At the elbow end of a robot's upper arm, a hollow housing is open on one side so that a fitter can reach the drive's wiring. The opening needs a removable cover.

Datum: the housing's centre, with z along the drive axis out of the opening and y toward the arm's tube.

- The housing's rim lies in a plane through z = 47.5 mm that rises 19° toward +y. The round skin is 67.5 mm in radius at z = 0 and 64 mm at z = 50.
- A foam seal on the rim needs a gap of 1 mm.
- The housing has four countersunk holes for 2.5 mm screws, square to its skin: at z = 25 (−45° and −135° from x) and z = 48 (20° and 160°). Flat pads behind them lie at radii of about 61 and 57 mm.
- Wiring reaches z = 72 within a radius of 41 mm.
- Splashes, knocks and bare hands; no working load.
- 600 a year.

The cover carries no working load but has a curved skin and needs screw points inside the housing, so I mould it in PC-ABS with a 3 mm wall. The outside continues the housing's curve and closes in a dome. The dome's inside stands at z = 78 on the axis, above the wiring.

The edge follows the sloping rim and leaves the 1 mm gap for the foam. Four ribs, 5 mm thick and 8 mm deep, reach down inside the housing to its screw holes and 4 mm past them. They stand against the pads, so the screws pull on backed plastic and no head shows on the cover. Pilot holes of 2 mm take thread-forming 2.5 mm screws. The ribs taper by half a degree to leave the mould.

The crown and a tongue down the front are sunk by 1.4 mm, which leaves 1.6 mm of wall there.

CAD program (FreeCAD, mm):

```python
"""Upper knuckle cap."""

import math
import FreeCAD as App
import Part
from FreeCAD import Vector

SUNK = 0.3  # a countersunk head below a round skin

# z is the motor's axis, toward the cap; the branch to the neighbouring link runs along +y
BODY = ((64, -74.5), (66.5, -40), (67.5, 0), (66.5, 30), (64, 50), (59, 66), (47, 76), (26, 80), (0, 81))  # (radius, z) from the mouth to the crown
SEAM = (48, 19)  # height on the axis, slant
RELIEF = (74, 37, 12, 15)  # the cap's sunk crown: lower edge, tongue's tip, tongue's half width at tip and root

WALL = 4
CAP_WALL = 3
RELIEF_DEPTH, RELIEF_BEVEL = 1.4, (1.6, 1.2)
GASKET = 1
CAP_SCREW_ANGLES = (-135, -45, 20, 160)  # the front pair, then the rear pair
CAP_SCREW_DROP = 7  # below the seam
CAP_SCREW = (2.5, 14, 2)  # thread, length, pilot hole
CAP_RIB = (5, 8, 4)  # thickness, depth, length past the screw
RIB_TAPER = 0.5

X, Y, Z = Vector(1, 0, 0), Vector(0, 1, 0), Vector(0, 0, 1)


def along(line, share):
    """Point and tangent at a share of a line's length."""
    u = line.LastParameter if share == 1 else line.getParameterByLength(share * line.Length)
    return line.valueAt(u), line.tangentAt(u)


def spline(points, ends):
    curve = Part.BSplineCurve()
    curve.interpolate(Points=points, InitialTangent=ends[0], FinalTangent=ends[1])
    return curve.toShape()


def contour(rows, inset=0.0):
    """A smooth line in XZ through (radius, z) rows, set in by a wall; it ends level on the axis."""
    points = [Vector(r, 0, z) for r, z in rows]
    ends = [(points[1] - points[0]).normalize(), Vector(-1, 0, 0)]
    line = spline(points, ends)
    if inset:
        places = [along(line, k / (2 * len(rows))) for k in range(2 * len(rows) + 1)]
        line = spline([p + Vector(-t.z, 0, t.x) * inset for p, t in places], ends)
    return line


def flowing_section(rows, inset=0.0):
    """The half section under a contour."""
    line = contour(rows, inset)
    a, b = along(line, 0)[0], along(line, 1)[0]
    corners = Part.makePolygon([b, Vector(0, 0, a.z), a])
    return Part.Face(Part.Wire([line, *corners.Edges]))


def pod_body(inset=0.0):
    return flowing_section(BODY, inset).revolve(Vector(), Z, 360).rotated(Vector(), Z, -20)


def below_seam(offset=0.0):
    """All that lies under the seam."""
    height, slant = SEAM
    plane = App.Placement(Vector(0, 0, height), App.Rotation(X, slant))
    block = Part.makeBox(500, 500, 300, Vector(-250, -250, offset - 300))
    return block.transformed(plane.toMatrix())


def cap_relief():
    """What is sunk into a cap: its crown, and a tongue that runs down the front."""
    edge, tip, narrow, wide = RELIEF
    reach = 100
    outline = [(-narrow, tip), (narrow, tip), (wide, edge), (reach, edge), (reach, edge + reach),
               (-reach, edge + reach), (-reach, edge), (-wide, edge), (-narrow, tip)]
    tongue = Part.Face(Part.makePolygon([Vector(x, 0, z) for x, z in outline])).extrude(Vector(0, -reach, 0))
    for x, z, radius in ((wide, edge, min(wide + 2, 0.45 * (edge - tip))), (narrow, tip, narrow)):
        corners = [e for e in tongue.Edges
                   if abs(abs(e.CenterOfMass.x) - x) < 1e-3 and abs(e.CenterOfMass.z - z) < 1e-3]
        tongue = tongue.makeFillet(radius, corners)
    crown = Part.makeBox(2 * reach, reach, reach, Vector(-reach, 0, edge))
    return tongue.fuse(crown).removeSplitter().cut(pod_body(RELIEF_DEPTH))


def relieved_skin():
    """The skin with the cap's relief sunk into it, and the relief's edge bevelled."""
    part = pod_body().cut(cap_relief())
    front = Part.Vertex(0, -BODY[1][0], BODY[1][1])
    flank = min(part.Faces, key=lambda f: f.distToShape(front)[0])
    # makeChamfer lays its first size on the first face of an edge, so the flank leads
    part = Part.Solid(Part.Shell([flank] + [f for f in part.Faces if not f.isSame(flank)]))
    flank = min(part.Faces, key=lambda f: f.distToShape(front)[0])
    step = [e for f in part.Faces
            if isinstance(f.Surface, (Part.Plane, Part.Cylinder)) and f.CenterOfMass.z > 1
            for e in f.Edges]
    return part.makeChamfer(*RELIEF_BEVEL, [e for e in flank.Edges if any(e.isSame(other) for other in step)])


def cap_fixings():
    """For each screw of a cap: its angle, the place of its head, and radius and height where it enters the cap's rib."""
    line, inner = contour(BODY), contour(BODY, WALL)
    steps = [k / 600 for k in range(601)]
    skin, wall = [along(line, s) for s in steps], [along(inner, s)[0] for s in steps]
    height, rise = SEAM[0], math.tan(math.radians(SEAM[1]))
    out = []
    for angle in CAP_SCREW_ANGLES:
        on_seam = lambda p: abs(p.z - height - rise * p.x * math.sin(math.radians(angle)))
        level = round(min((p for p, _ in skin), key=on_seam).z - CAP_SCREW_DROP)
        point, tangent = min(skin, key=lambda place: abs(place[0].z - level))
        lean = round(math.degrees(math.asin(-tangent.x)))
        rib = round(min(wall, key=on_seam).x - 1.5, 1)
        head = (App.Placement(Vector(), App.Rotation(Z, angle))
                * App.Placement(Vector(round(point.x - SUNK, 1), 0, level), App.Rotation(Y, 90 - lean)))
        out.append((angle, head, rib, level - (point.x - rib) * math.tan(math.radians(lean))))
    return out


def tapered_bar(depth, thick, length):
    """A bar along +z that widens on all sides, from x = 0 at its foot."""
    grow = length * math.tan(math.radians(RIB_TAPER))
    bar = Part.makeWedge(0, 0, -thick / 2, -thick / 2 - grow, -grow,
                         depth, length, thick / 2, thick / 2 + grow, depth + grow)
    return bar.rotated(Vector(), X, 90)


def cap_room(fixings):
    """All that lies under and inside a cap, less the four ribs that take its screws."""
    thick, depth, past = CAP_RIB
    below = below_seam(GASKET / 2)
    ribs = []
    for angle, _, radius, level in fixings:
        foot = (App.Placement(Vector(), App.Rotation(Z, angle))
                * App.Placement(Vector(radius - depth, 0, level - past), App.Rotation())).toMatrix()
        upper = tapered_bar(depth + 6, thick, 110).transformed(foot).cut(below)
        lower = tapered_bar(depth - 0.1, thick, 25).transformed(foot)
        ribs.append(upper.fuse(lower).removeSplitter())
    room = below.fuse(pod_body(CAP_WALL)).removeSplitter()
    for rib in ribs:
        room = room.cut(rib)
    return room


fixings = cap_fixings()
part = relieved_skin().cut(cap_room(fixings))
for _, head, _, _ in fixings:
    pilot = Part.makeCylinder(CAP_SCREW[2] / 2, 18, Vector(0, 0, -18))
    part = part.cut(pilot.transformed(head.toMatrix()))

result = part.removeSplitter()
Part.show(result)
```
